Design the housing that holds an FPV camera and tilts with it. Datum: centre of the lens front; y up, z forward along the lens, mm.

The camera body is 12.4 wide and 13.4 high, from z -7.5 to -13.5, with a 6 x 7 block behind it to z -16.5. A 4.4 x 2.2 plug goes in from above at y 4.5, z -15.1. A foam pad 2 thick sits behind the block and presses the camera forward on the front cover's ribs, at z -7.5.

The housing swings between cheeks 14.8 apart, about y 2.9, z -16.75, on M1.6 shoulder screws. Fully up, a flat bar meets it 2.3 behind the axis. Level, the cheeks' top edges lie 1.96 above the axis and must stop it.

A front cover closes it at z -3.4. It has side screws of 1.2 at y -8.2, z -5.2, and side clips at y 2.2 to 4.4 that catch at z -6.3. Propeller guard rings pass close to the lower corners, behind z -5. Light knocks; 12,000 a year.

PC-ABS suits a small box that takes knocks and brass threads. It is injection moulded, open at the front, with two slides for everything that enters from the sides.

The cheeks set the width at 14.8 mm. With 1.1 mm walls that leaves about 0.1 mm beside the camera, enough to slip it in from the front. The foam pad, squeezed to 1.45 mm between the block and the rear wall, keeps it from rattling.

Inner bosses give the pivot screws room for inserts 2.5 mm long. The back is flat 2.3 mm behind the axis, to land squarely on the bar. For the level stop a lug on each side stands out 0.9 mm and comes down on the cheek's edge.

The rear is cut open over the camera's socket, so the plug can be fitted from above with the camera in place. Each side has a window for the cover's clip and a sunk hole for its screw. The chin's lower corners are cut away toward the rear to clear the guard.

The part in CadQuery (millimetres):

```python
"""Camera case."""

import math
import cadquery as cq

DRAFT, SHUT_OFF = 1, 3  # on walls, and where the halves of a mould meet in an opening
SMALL_INSERT_D, SMALL_INSERT_L, SMALL_THREAD = 2.6, 2.5, 1.6  # heat-set insert M1.6 x 2.5
COAX_PLUG = (4.4, 2.2, 4.5)
LENS_AT, TILT = (0, -58.7, 31.9), 30
PIVOT_UP, PIVOT_BACK = 2.9, -16.75
CASE_HALF, CASE_WALL, CASE_FRONT, CASE_CHIN, STOP_R = 7.4, 1.1, -3.4, -10.6, 2.3
CASE_BACK = PIVOT_BACK - STOP_R
CAMERA_H = 13.4
BODY_FRONT = -7.5
BODY_BACK = -13.5
BEZEL_SCREW = (-8.2, -5.2)
BEZEL_SEAT = 6.5
CLIP_Y = (2.2, 4.4)
CLIP_OUT = CASE_HALF - CASE_WALL - 0.1
CLIP_TIP = BODY_FRONT + 0.2
CLIP_CATCH = -6.3
CLIP_PLAY = 0.15
EAR_Z = 27
EAR_T = 1
STOP_LUG = (0.9, 1.4, -9.5, -7.5)  # lands on the cheek when the camera is level: how far it stands out, height, from and to along the lens
CAMERA_COAX = (4.5, -15.1)  # the socket on the camera's rear block
PIVOT_Z = LENS_AT[2] + PIVOT_UP * math.cos(math.radians(TILT)) + PIVOT_BACK * math.sin(math.radians(TILT))


def tan(degrees):
    return math.tan(math.radians(degrees))


def drafted(x0, x1, y0, y1, z0, z1, angle=DRAFT):
    """An oblong at z0, extruded to z1; its walls lean in by angle."""
    way = 1 if z1 > z0 else -1
    plane = cq.Plane(((x0 + x1) / 2, (y0 + y1) / 2, z0), (1, 0, 0), (0, 0, way))
    return cq.Workplane(plane).rect(x1 - x0, y1 - y0).extrude(abs(z1 - z0), taper=angle)


def case_room():
    """The inside of the camera case."""
    wide, high = CASE_HALF - CASE_WALL, CAMERA_H / 2 + 0.1
    floor = CASE_BACK + CASE_WALL
    profile = (
        cq.Workplane("YZ")
        .polyline([(-8, 0), (-8, -13.2), (-1.1, floor), (4.8, floor), (8, floor + 3.2), (8, 0)])
        .close()
        .extrude(8, both=True)
    )
    # bosses of the tilt screws, which stop the camera in a crash
    boss = drafted(3.4, 8, PIVOT_UP - 2.4, PIVOT_UP + 2.4, floor - 0.5, BODY_BACK - 0.3, DRAFT / 2)
    return (
        drafted(-wide - 0.05, wide + 0.05, -high - 0.15, high + 0.15, CASE_FRONT, floor, DRAFT / 2)
        .intersect(profile)
        .union(drafted(-5.5, 5.5, CASE_CHIN + CASE_WALL, -5, CASE_FRONT, BODY_FRONT + 0.2, DRAFT / 2))
        .cut(boss)
        .cut(boss.mirror("YZ"))
    )


def case_holes():
    """The cross holes and the clip's window on +x."""
    window = cq.Workplane(origin=(CLIP_OUT, CLIP_Y[0] - CLIP_PLAY, CLIP_TIP)).box(
        CASE_HALF - CLIP_OUT,
        CLIP_Y[1] - CLIP_Y[0] + 2 * CLIP_PLAY,
        CLIP_CATCH + CLIP_PLAY - CLIP_TIP,
        centered=False,
    )
    pocket_r, thread_r = SMALL_INSERT_D / 2, SMALL_THREAD / 2 + 0.1
    end = SMALL_INSERT_L + 0.6
    pocket = (
        cq.Workplane("XY", origin=(CASE_HALF, PIVOT_UP, PIVOT_BACK))
        .polyline([
            (0, 0),
            (0, pocket_r + 0.25),
            (-0.25, pocket_r),
            (-SMALL_INSERT_L, pocket_r),
            (-SMALL_INSERT_L, thread_r - SMALL_INSERT_L * tan(DRAFT / 2)),
            (-end, thread_r - end * tan(DRAFT / 2)),
            (-end, 0),
        ])
        .close()
        .revolve(360, (0, 0, 0), (1, 0, 0))
    )
    head = cq.Workplane("YZ", origin=(CASE_HALF, *BEZEL_SCREW)).circle(1.3).extrude(BEZEL_SEAT - CASE_HALF)
    shank = cq.Workplane("YZ", origin=(CASE_HALF, *BEZEL_SCREW)).circle(0.7).extrude(5.3 - CASE_HALF)
    return window.union(pocket).union(head.union(shank))


def make_camera_case():
    high = CAMERA_H / 2 + 0.1 + CASE_WALL
    case = (
        cq.Workplane("YZ")
        .polyline([
            (high + 0.6, CASE_FRONT),
            (CASE_CHIN, CASE_FRONT),
            (CASE_CHIN + 0.1, -7.4),
            (-high - 0.15, -9.4),
            (-high - 0.05, -14.5),
            (-1.5, CASE_BACK),
            (5.2, CASE_BACK),
            (high + 0.05, -16.5),
            (high + 0.15, -5),
        ])
        .close()
        .extrude(CASE_HALF, both=True)
    )
    holes = case_holes()
    case = case.cut(case_room()).cut(holes).cut(holes.mirror("YZ"))

    wide, (seat, middle) = COAX_PLUG[0] / 2 + 0.6, CAMERA_COAX
    case = case.cut(drafted(-wide, wide, seat, high + 2, CASE_BACK, middle + COAX_PLUG[1] / 2 + 0.3, SHUT_OFF))  # open over the camera's socket

    out, tall, back, front = STOP_LUG
    foot = PIVOT_UP + EAR_Z + EAR_T - PIVOT_Z
    lug = cq.Workplane(origin=(CASE_HALF, foot, back)).box(out, tall, front - back, centered=False)
    case = case.union(lug).union(lug.mirror("YZ"))

    # the chin's corners clear the guard's rings
    sections = [
        cq.Wire.makePolygon(
            [
                cq.Vector(CASE_HALF - cut, CASE_CHIN, z),
                cq.Vector(CASE_HALF, CASE_CHIN, z),
                cq.Vector(CASE_HALF, CASE_CHIN + cut, z),
            ],
            close=True,
        )
        for z, cut in ((CASE_FRONT - 1, 0.02), (-9.4, 2.4))
    ]
    corner = cq.Workplane(obj=cq.Solid.makeLoft(sections))
    return case.cut(corner).cut(corner.mirror("YZ"))


result = make_camera_case()
```
